An emergency stop button sits in a thin plastic shell at the back of a robot. This part stands behind the shell and takes the blow when someone slaps the button: allow 200 N, straight inward.

Measure from the deck's top, from the inner face of the upright skirt (x = 0, inward negative) and from the button's axis (y = 0). The skirt ends 69 mm up. There the shell's inner face is 1 mm inside x = 0, and it leans inward by 6 degrees above. The button's axis is 88 mm up. Its contact block, 30 mm square, hangs inside the shell with its lower edge about 72 mm up, and must lift straight out when the shell is raised. The deck is 3 mm aluminium, open to inward.

Dry side of the shell, some dust. 20 a year.

A bracket that backs up the shell and still lets the contact block rise has to be a fork, open at the top. The slot is 33 mm wide for the 30 mm block and starts 67 mm up, about 5 mm below it.

The upright is 76 mm wide and follows the skirt's inner face to 58 mm. There it bends 6 degrees inward, so its two prongs lie about 0.1 mm behind the shell and meet it flat. They end 94 mm up, just above the button's axis.

The blow bends the foot's corner with 200 x 88 = 17.6 N m. In 3 mm sheet that would be 154 MPa. The same moment reaches the rivet row, where the holes leave 76 - 3 x 4.1 = 63.7 mm of width, and there it would be 184 MPa. 5052-H32 typically yields at about 190, but only 160 is guaranteed, so a 3 mm foot could stay bent after a blow. The sheet is therefore 4 mm 5052-H32, which sees 87 MPa at the corner and 104 at the rivet row. In 2 mm the corner alone would see 347 MPa and the bracket would fold. The bends' inside radius is 6 mm, 1.5 times the sheet, so that the corner doesn't crack in the brake. The foot reaches 35 mm inward and has three 4.1 mm holes for rivets, each pulled with about 350 N. They need a grip of 7 mm, for foot and deck together. Laser and brake make it with two bends.

The model, in build123d:

```python
"""Stop support."""

import math
from functools import cache
from build123d import *

X, Y, Z = Vector(1, 0, 0), Vector(0, 1, 0), Vector(0, 0, 1)
SHEET, BEND = 4, 6  # in 3 mm the rivet row could yield
KNEE = SHEET + BEND
TUB_TOP = 283
DECK = TUB_TOP + 3  # the deck's own sheet is 3 mm
BRACKET_FOOT = 25  # beyond the bend; the foot reaches 35 mm in all
RIVET_ROW = -18
SHELL_DRAFT = 6
SUPPORT_W, SUPPORT_KINK, SUPPORT_LEG, SUPPORT_SLOT, SUPPORT_RIVETS = 76, 344, 35, (33, 353), (-27, 0, 27)  # behind the stop button


def toward(at, way, across=None):
    """A place whose z axis points along way."""
    return Location(Plane(origin=at, x_dir=across, z_dir=way))


def polar(radius, degrees):
    return radius * math.cos(math.radians(degrees)), radius * math.sin(math.radians(degrees))


def block(x, y, z, radius=0, mode=Mode.ADD):
    """A block between three pairs of faces, with rounded upright edges."""
    with BuildSketch(Plane.XY.offset(min(z))) as outline:
        with Locations((sum(x) / 2, sum(y) / 2)):
            Rectangle(abs(x[1] - x[0]), abs(y[1] - y[0]))
        if radius:
            fillet(outline.vertices(), radius)
    extrude(outline.sketch, abs(z[1] - z[0]), mode=mode)


def rods(points, way, diameter, length, mode=Mode.ADD):
    with Locations(*[toward(point, way) for point in points]):
        Cylinder(diameter / 2, length, align=(Align.CENTER, Align.CENTER, Align.MIN), mode=mode)


def holes(points, way, diameter, depth):
    rods(points, way, diameter, depth, Mode.SUBTRACT)


def windows(plane, spans, depth, radius=8):
    """Openings with round corners, each between two u and two v."""
    with BuildSketch(plane) as outline:
        for u, v in spans:
            with Locations((sum(u) / 2, sum(v) / 2)):
                RectangleRounded(u[1] - u[0], v[1] - v[0], radius)
    extrude(outline.sketch, depth, dir=plane.z_dir, mode=Mode.SUBTRACT)


def fold(start, end, out, up, leg=0, angle=90, t=SHEET, r=BEND):
    """A bend and its leg. start and end lie on the sheet's outer face, which runs on toward out; the leg rises toward up."""
    start, end = Vector(start), Vector(end)
    arc = lambda radius, turn: (polar(radius, turn - 90)[0], r + t + polar(radius, turn - 90)[1])
    run = Vector(*polar(leg, angle))
    with BuildSketch(Plane(start, x_dir=out, z_dir=out.cross(up))) as section:
        with BuildLine():
            for radius in (r, r + t):
                ThreePointArc(arc(radius, 0), arc(radius, angle / 2), arc(radius, angle))
            Line(arc(r, 0), arc(r + t, 0))
            inner, outer = Vector(arc(r, angle)), Vector(arc(r + t, angle))
            Polyline(inner, inner + run, outer + run, outer) if leg else Line(inner, outer)
        make_face()
    extrude(section.sketch, (end - start).length, dir=(end - start).normalized())


@cache
def make_stop_support():
    """A fork behind the shell that takes a blow on the stop button; the contact block lifts out of it with the shell."""
    y, kink, (slot, bottom) = SUPPORT_W / 2, SUPPORT_KINK - DECK, SUPPORT_SLOT
    with BuildPart() as support:
        block((-SHEET, 0), (-y, y), (KNEE, kink))
        fold((0, -y, KNEE), (0, y, KNEE), -Z, -X, BRACKET_FOOT)
        fold((0, -y, kink), (0, y, kink), Z, -X, SUPPORT_LEG, SHELL_DRAFT)
        windows(Plane((0, 0, bottom - DECK), x_dir=Y, z_dir=(polar(1, SHELL_DRAFT)[0], 0, polar(1, SHELL_DRAFT)[1])), [((-slot / 2, slot / 2), (0, 2 * SUPPORT_LEG))], -KNEE, 4)
        holes([(RIVET_ROW, v, 0) for v in SUPPORT_RIVETS], Z, 4.1, SHEET)
    return support.part


result = make_stop_support()
```
